A hinged shoe squeezes the end of a shooting bag. This part drives it by hand through the wall behind it. Distances are outwards from the wall's bag-side face.

- Thread in the wall: 1/4-28, from 6.2 to 12.7 mm.
- The shoe's pocket floor is at 4 mm when the shoe is upright. The tip must push it at least 14 mm inwards.
- A knob 15 mm long, with a dish 1 mm deep in its end, is moulded over the outer end. The wall's outer face stops it.
- 100 N along the axis. With the shoe fully tilted, about 50 N sideways at the tip as well.
- Outdoor use. Quantity: 2,000 a year.

The sideways force decides whether such a thin screw will do. With 25 mm free below the knob, the tip can travel 25 − (12.7 − 4) = 16.3 mm. It then stands 18.5 mm out of the thread. Fifty newtons there bends the 5.2 mm root with 925 N mm, about 66 MPa, which is modest for steel.

I turn it from free-cutting steel bar, since it is nearly all thread, and blacken it. A further 10 mm runs into the knob and is knurled so that the moulding cannot slip; 4 mm of knob still covers its end. Both ends have a 0.7 mm chamfer, which starts the thread and takes the sharp edge off the tip where it rubs in the pocket.

The model, in CadQuery:

```python
"""Thumb screw. Its tip is at z = 0, not the wall's bag-side face, and z runs outwards to the knob's end."""

import cadquery as cq

INCH = 25.4
UNF_1_4 = (6.35, INCH / 28)
THUMB_L = 25
THUMB_INSERT = 10

result = (
    cq.Workplane("XY")
    .circle(UNF_1_4[0] / 2)
    .extrude(THUMB_L + THUMB_INSERT)
    .faces("<Z or >Z")
    .edges()
    .chamfer(0.7)
)
```
